- The piece carries a thumb's push from a rod inside a pipette's grip down to a round collar outside it, which strips the tips.
- Heights count from the collar's top at rest, distances forwards from its axis.
- Collar: top face flat out to 13.6 mm radius, rounded off by 14.1 mm.
- Rod: 3 mm steel, knurled end, 16.5 mm in front, its end at 12.5 mm.
- Between them: a 22 mm nut up to 14.5 mm, the grip's floor from 14.5 to 16.5 mm (it can be pierced to suit), then a 19.2 mm column.
- A 1.5 mm buffer on the rod meets a deck at 25.5 mm.
- The grip's front wall is 21.2 mm from the axis inside, rounded to 6.2 mm radius; the sides widen backwards from there to 10.2 mm radius round the axis.
- Travel: 6 mm down, ending on the grip's floor.
- Load: up to 48 N, if all tips stick. Ethanol wipes.
- 3,000 a year.

The rod stands outside the collar, so the foot has to step inwards round the nut. It slides in the floor's opening at every push, which suits moulded acetal.

The body is 14 mm wide at most, narrows forwards with the grip's wall, and is hollowed to at least 11.4 mm radius, 0.4 mm or more clear of the nut. Its toe covers the collar's top from there outwards. The lower front is cut away, because there is no collar beyond 14.1 mm to press on.

At the top a 1.5 mm ledge reaches in to 9.9 mm, just clear of the column. Its underside is at 22.5 mm, so it lands on the floor after exactly 6 mm and the collar is spared the thumb's surplus force.

The rod is pressed 11.5 mm deep into a 2.92 mm hole with a tapered mouth, down to a solid floor that takes the thrust. Two cored holes beside it thin the thick section. The mould parts at the top face.

The part in build123d (millimetres):

```python
"""Ejector foot. The solid's z counts up from the collar's top, and its y forwards from the axis.
COLLAR_TOP, GRIP_Y, HEAD_Y, EJECTOR_Y and FOOT_TOP are heights above the pipette's nozzle ends, 116 mm below the collar's top."""

from math import acos, cos, radians, sin, tan
from build123d import *

WALL = 1.6
DRAFT = 1
LEAST_DRAFT = 0.6
EJECT = 6
NUT = 22
COLLAR_TOP = 116
GRIP_Y, HEAD_Y = 130.5, 212.5
EGG = [(GRIP_Y, 11.8, 7.8, 22.8), (HEAD_Y, 14, 8.8, 24.3)]
GRIP_FLOOR = 2
EJECTOR_Z = 16.5
EJECTOR_ROD = 3
EJECTOR_Y = 128.5
FOOT_WIDE = 14
FOOT_TOP = 140
FOOT_CORES, FOOT_CORE, FOOT_CORED = [(-3.4, 13.3), (3.4, 13.3)], 2.6, 10.5
CUT, KEEP, UP = Mode.SUBTRACT, Mode.INTERSECT, (Align.CENTER, Align.CENTER, Align.MIN)


def posts(places, d, z0, z1, mode=Mode.ADD, draft=DRAFT):
    """Feature: round bosses or holes that narrow from z0 to z1."""
    high = abs(z1 - z0)
    with Locations(*[Location((x, y, z0), (0 if z1 > z0 else 180, 0, 0)) for x, y in places]):
        if draft:
            Cone(d / 2, d / 2 - high * tan(radians(draft)), high, align=UP, mode=mode)
        else:
            Cylinder(d / 2, high, align=UP, mode=mode)


def holes(places, d, z0, z1):
    posts(places, d, z0, z1, CUT, 0)


def sideways(*corners):
    """A prism right across x, from (y, z) corners."""
    with BuildPart() as prism:
        with BuildSketch(Plane.YZ):
            Polygon(*corners, align=None)
        extrude(amount=100, both=True)
    return prism.part


def egg_sizes(y):
    return [a + (b - a) * (y - GRIP_Y) / (HEAD_Y - GRIP_Y) for a, b in zip(*EGG)][1:]


def egg(y, inset=0):
    """The grip's section at the height y, counted as GRIP_Y is."""
    rear, front, high = egg_sizes(y)
    centre = high - front
    lean = acos((rear - front) / centre)
    (x0, z0), (x1, z1) = [((r - inset) * sin(lean), c + (r - inset) * cos(lean)) for r, c in ((rear, 0), (front, centre))]
    with BuildSketch() as section:
        with BuildLine():
            ThreePointArc((-x0, z0), (0, inset - rear), (x0, z0))
            Line((x0, z0), (x1, z1))
            ThreePointArc((x1, z1), (0, high - inset), (-x1, z1))
            Line((-x1, z1), (-x0, z0))
        make_face()
    return section.sketch


def foot_section(more=0, hollow=NUT / 2 + 0.4):
    with BuildSketch() as section:
        add(egg(GRIP_Y, WALL + 0.3 - more))
        Rectangle(FOOT_WIDE + 2 * more, 30, align=(Align.CENTER, Align.MIN), mode=KEEP)
        Circle(hollow - more, mode=CUT)
    return section.sketch


def rod_seat(mouth, floor):
    """Feature: a hole with a lead-in, into which the ejector rod is pressed down to the floor"""
    holes([(0, EJECTOR_Z)], EJECTOR_ROD - 0.08, mouth, floor)
    posts([(0, EJECTOR_Z)], EJECTOR_ROD + 0.5, mouth, floor, CUT, 6)


top, stop = FOOT_TOP - COLLAR_TOP, GRIP_Y + GRIP_FLOOR + EJECT - COLLAR_TOP
with BuildPart() as foot:
    with BuildSketch(Plane((0, 0, stop), x_dir=(-1, 0, 0), z_dir=(0, 0, -1))):
        add(foot_section())
    extrude(amount=stop, taper=LEAST_DRAFT)
    with BuildSketch(Plane.XY.offset(stop)):  # a ledge lands on the grip's floor at the end of the stroke
        add(foot_section(hollow=9.9))
    extrude(amount=top - stop)
    add(sideways((14.8, -1), (15.8, 7.5), (21.5, 12), (30, 12), (30, -1)), mode=CUT)
    rod_seat(top, EJECTOR_Y - COLLAR_TOP)
    posts(FOOT_CORES, FOOT_CORE, top, FOOT_CORED, CUT, LEAST_DRAFT)  # cored

result = foot.part
```
